Under the stage of a vision measuring machine a lamp follows the lens, and this part carries it. The datum is the centre of a guide block's top face, with x along the rail and y to the rear. The block has four M3 threads, 4 mm deep, on a 25 mm square. The 0.2 kg lamp hangs with its top level with that face, centred at (−75, −255). It has a 50 mm body, a 29.9 mm neck rising 7 mm, and two M3 threads 40 mm apart along x. Rope posts with M6 studs 8 mm long stand at (20, 29) and (−20, 20); they are 17 mm tall and pulled with about 25 N along x. A 3 mm lead has to get from the top to the underside. A fixed frame passes 30 mm above the block. Acceleration reaches 13 m/s² along x, and 60 are needed a year.

The ropes have to accelerate this part, so it should be light yet not let the lamp droop. An 8 mm plate of 6061, milled to an L with limbs 60 mm wide, weighs about 0.5 kg. The lamp's 2 N bends it by 2 × 255³ / (3 × 69,000 × 2,560) = 0.06 mm. The arm's own weight adds 0.08 mm: 0.05 mm from the 3.6 N spread along the long limb, and 0.03 mm from the 0.8 N of the short one beside the lamp. Lamp and short limb hang to one side and twist the long limb with about 200 N·mm, which lowers the lamp by another 200 × 255 / (26,000 × 9,400) × 75 = 0.02 mm. In all the arm lets the lamp down by about 0.16 mm.

The 8 mm also gives the M6 studs their full length of thread, and with 17 mm posts on top 5 mm remains under the frame.

The block's threads are only 4 mm deep. Counterbores 1.5 mm deep leave 6.5 mm under the screw heads, so an M3 × 10 enters 3.5 mm and can't bottom.

A 30 mm hole with a chamfer centres the lamp's neck. The lead drops through a 12 mm eye 45 mm in front of the block's centre, chamfered on both faces so that it doesn't chafe. All outline corners have a 9 mm radius, which suits a large cutter. The arm is anodised red.

The part in build123d (millimetres):

```python
"""Lamp arm."""

from collections import namedtuple
from build123d import *

UP = (0, 0, 1)
CUT = Mode.SUBTRACT
CLEAR = {3: 3.4, 4: 4.5, 5: 5.5, 6: 6.6, 8: 9, 10: 11, 20: 22}
SINK = {3: 6.5, 4: 7.5, 5: 9.5, 6: 11, 8: 14, 10: 17.5}
LEAD_IN = 0.5
LAMP_RAIL_Y = -185
ARM_CRANK = 75
ARM_WIDTH = 60
ARM = 8
ARM_TAIL = 37
ARM_GRIP, ARM_EYE, ARM_EYE_Y = 6.5, 12, -45  # the lead of the backlight passes through the eye
LAMP_NECK = 30
LAMP_SCREWS = 40
ROPE_Y = (-156, -165)
LENS_Y = -440
POCKET_CORNER = 9
Guide = namedtuple("Guide", "name width height pitch bolt bolt_length web block_width block_length block_height along across tap")
GUIDE_LAMP = Guide("MGN15H", 15, 10, 40, 3, 12, 5.5, 32, 59, 16, 25, 25, 4)


def pm(half, middle=0):
    """The two places at that distance from the middle."""
    return middle - half, middle + half


def facing(way, xs, ys, zs):
    """Places on a grid, each with its Z along way."""
    xs, ys, zs = (v if isinstance(v, (tuple, list)) else (v,) for v in (xs, ys, zs))
    return [Plane((x, y, z), z_dir=way).location for x in xs for y in ys for z in zs]


def within(frames, places):
    """The places, repeated in each of the frames."""
    return [frame * place for frame in (frames if isinstance(frames, list) else [frames]) for place in places]


def raised(places, height):
    return within(places, [Pos(0, 0, height)])


def drill(places, d, depth):
    with Locations(*places):
        Cylinder(d / 2, depth, align=(Align.CENTER, Align.CENTER, Align.MAX), mode=CUT)


def bolt_holes(places, size, thickness, grip=None):
    """Clearance holes in a piece that lies on the tapped places, counterbored down to the grip."""
    drill(raised(places, thickness), CLEAR[size], thickness)
    if grip:
        drill(raised(places, thickness), SINK[size], thickness - grip)


def rims(builder, d, axis=Axis.Z):
    """The round edges of one diameter, in order along the axis."""
    return builder.edges().filter_by(GeomType.CIRCLE).filter_by(lambda edge: abs(2 * edge.radius - d) < 1e-4).sort_by(axis)


def block_holes(guide):
    return facing(UP, pm(guide.along / 2), pm(guide.across / 2), guide.block_height)


LAMP_SEAT = Pos(-ARM_CRANK, LENS_Y - LAMP_RAIL_Y, 0)
LAMP_HOLES = facing(UP, pm(LAMP_SCREWS / 2), 0, 0)  # backlight
ARM_ROPE_POSTS = [Pos(20, ROPE_Y[0] - LAMP_RAIL_Y, ARM), Pos(-20, ROPE_Y[1] - LAMP_RAIL_Y, ARM)]  # lamp arm

lamp_x, lamp_y, half = LAMP_SEAT.position.X, LAMP_SEAT.position.Y, ARM_WIDTH / 2
with BuildPart() as arm:
    with BuildSketch() as outline:
        Polygon((half, ARM_TAIL), (-half, ARM_TAIL), (-half, lamp_y + half), (lamp_x - half, lamp_y + half),
                (lamp_x - half, lamp_y - half), (half, lamp_y - half), align=None)
        fillet(outline.vertices(), POCKET_CORNER)
    extrude(amount=ARM)
    drill(raised([LAMP_SEAT], ARM), LAMP_NECK, ARM)
    chamfer(rims(arm, LAMP_NECK)[0], LEAD_IN)
    drill(facing(UP, 0, ARM_EYE_Y, ARM), ARM_EYE, ARM)
    chamfer(rims(arm, ARM_EYE), LEAD_IN)
    bolt_holes(within(LAMP_SEAT, LAMP_HOLES), 3, ARM)
    bolt_holes(raised(block_holes(GUIDE_LAMP), -GUIDE_LAMP.block_height), 3, ARM, grip=ARM_GRIP)
    drill(ARM_ROPE_POSTS, 6, ARM)

result = arm.part
```
